This hub is the root of a swinging arm that carries the front wheel of a robot's track. It joins a driven cross shaft to two guide rods on which the wheel's carrier slides. Datum: the shaft's axis and the track's middle plane.

- Shaft: 24.98 mm, steel, coming from the hull's side and ending 28 mm beyond the middle plane. It must turn the hub without slip.
- A sleeve 32 mm across butts against the hub 33 mm on the hull's side of the middle plane, and needs a flat face there to shut in its O-ring.
- Guide rods: two, 16.03 mm at the root, pressed in; they point away from the shaft, 19 mm either side of the middle plane, level with the shaft's axis.
- Springs, 25 mm across, sit round the rods on a face 45 mm from the shaft's axis and push with 1,120 N in all.
- Worst load: 240 Nm, from 1.1 kN at 218 mm.
- An 80 mm wheel passes 21.4 mm from the shaft's axis, behind the shaft and, with the arm right down, beside it, 74° from the rods' direction.
- Mud, water, grit.
- 50 a year.

Two bores at right angles and a 240 Nm load call for a solid block, so the hub is milled from 6061-T6, 66 mm wide. Its back is rounded at 19 mm from the shaft's axis, 2.4 mm clear of the wheel. The tightest place is where the block thins towards the rods, with the arm right down. The thinning starts 6 mm from the shaft's axis, just clear of the pin holes. Measured square to the sloping face, the wheel's centre is 61.29 mm from the shaft's axis and the face 19.85 mm, so the wheel passes it by 61.29 − 40 − 19.85 = 1.4 mm. Thinning from 12 mm would leave only about 0.4 mm: the usual tolerances of hub, wheel and bearings can use that up, and grit bridges it, so the wheel would rub. With 0.4 mm lost to tolerances, 1 mm is left here; coarser grit can still rub.

The shaft's bore is blind, 62 mm deep, and the 4 mm left at the outer end keeps mud out. Two 8 mm cross pins carry the torque. Each of their four ends takes 240/(2 × 0.025) = 4.8 kN, which shears the pin with 95 MPa and presses the hub's wall, over the 5.5 mm that a 36 mm pin reaches, with 109 MPa. One pin would double both. The pin holes are reamed with hub and shaft together.

The rods sit in bores 28 mm deep. At worst each rod brings 95 Nm, which presses the ends of its seat with about 50 MPa. Towards the rods the block thins from 38 to 30 mm, which still leaves 7 mm above and below each bore.

CAD program (build123d, mm):

```python
"""Flipper hub."""

import math
from build123d import *

XY = Location()
YZ = Plane.YZ.location
XZ = Plane.XZ.location


def grid(xs, ys):
    return [(x, y) for x in xs for y in ys]


def pair(size, about=0):
    return about - size, about + size


def axis(frame, way=(0, 0, 1)):
    return tuple(round(v, 9) + 0.0 for v in (frame * Pos(*way)).position - frame.position)


LEAD_IN = 0.5
TRACK_X = 182
HUB_END = 45
ROD_Z = 19
FLIPPER_HUB_HALF = 33
ROD_D = 16
ROD_SUNK = 28
FLIPPER_PINS = pair(15)
SHAFT_D, FLIPPER_SHAFT_END = 25, TRACK_X + 28
GUIDE_RODS = [YZ * Pos(0, z) for z in pair(ROD_Z)]


def outline(points, r=0, inner=0):
    """A polygon with outside corners of radius r and inside ones of radius inner; a third number gives a corner its own."""
    corners = [Vector(p[0], p[1]) for p in points]
    hand = math.copysign(1, sum(a.cross(b).Z for a, b in zip(corners, corners[1:] + corners[:1])))
    bends = []
    for k, here in enumerate(corners):
        back, on = (corners[k - 1] - here).normalized(), (corners[(k + 1) % len(corners)] - here).normalized()
        radius = points[k][2] if len(points[k]) > 2 else r if on.cross(back).Z * hand > 0 else inner
        half = math.radians(back.get_angle(on)) / 2
        if radius and half < 1.56:
            reach = radius / math.tan(half)
            bends.append([here + back * reach, here + (back + on).normalized() * (radius / math.sin(half) - radius), here + on * reach])
        else:
            bends.append([here])
    return closed(bends)


def closed(bends):
    """The face within a row of points and three-point arcs, joined by straight lines."""
    with BuildSketch(mode=Mode.PRIVATE) as sketch:
        with BuildLine():
            for bend, following in zip(bends, bends[1:] + bends[:1]):
                if len(bend) == 3:
                    ThreePointArc(*bend)
                if (Vector(bend[-1]) - Vector(following[0])).length > 1e-6:
                    Line(bend[-1], following[0])
        make_face()
    return sketch.sketch


def disc(d, *centres):
    with BuildSketch(mode=Mode.PRIVATE) as sketch:
        with Locations(*(centres or [(0, 0)])):
            Circle(d / 2)
    return sketch.sketch


def pad(sketch, z0, z1, on=XY, mode=Mode.ADD):
    extrude(sketch.moved(on * Pos(0, 0, min(z0, z1))), abs(z1 - z0), dir=axis(on), mode=mode)


def pocket(sketch, z0, z1, on=XY):
    pad(sketch, z0, z1, on, Mode.SUBTRACT)


def turned(profile, places=(XY,), mode=Mode.ADD):
    """Revolves (diameter, z) points about the Z of each place; a third number chamfers that corner."""
    corners, points = [Vector(p[0] / 2, p[1]) for p in profile], []
    for k, here in enumerate(corners):
        beside = (corners[k - 1], corners[(k + 1) % len(corners)])
        points += [here + (p - here).normalized() * profile[k][2] for p in beside] if len(profile[k]) > 2 else [here]
    one = revolve(closed([[p] for p in points]).moved(XZ), Axis.Z, mode=Mode.PRIVATE)
    add([one.moved(p) for p in places], mode=mode)


def bored(profile, places=(XY,)):
    turned([(0, profile[0][1]), *profile, (0, profile[-1][1])], places, Mode.SUBTRACT)


def seat(d, mouth, floor, places=(XY,)):
    """A bore with a lead-in at its mouth."""
    bored([(d + 2 * LEAD_IN, mouth), (d, mouth + math.copysign(LEAD_IN, floor - mouth)), (d, floor)], places)


with BuildPart() as hub:
    pad(outline([(-19, -19, 18.9), (6, -19), (24, -15), (HUB_END, -15, 1), (HUB_END, 15, 1), (24, 15), (6, 19), (-19, 19, 18.9)], 10, 10), -FLIPPER_HUB_HALF, FLIPPER_HUB_HALF)  # thins from just past the pin holes, so that the wheel passes it by 1.4
    seat(SHAFT_D + 0.03, -FLIPPER_HUB_HALF, FLIPPER_SHAFT_END - TRACK_X + 1)
    pocket(disc(8, *grid([0], FLIPPER_PINS)), -20, 20, XZ)
    seat(ROD_D, HUB_END, HUB_END - ROD_SUNK, GUIDE_RODS)

result = hub.part
```
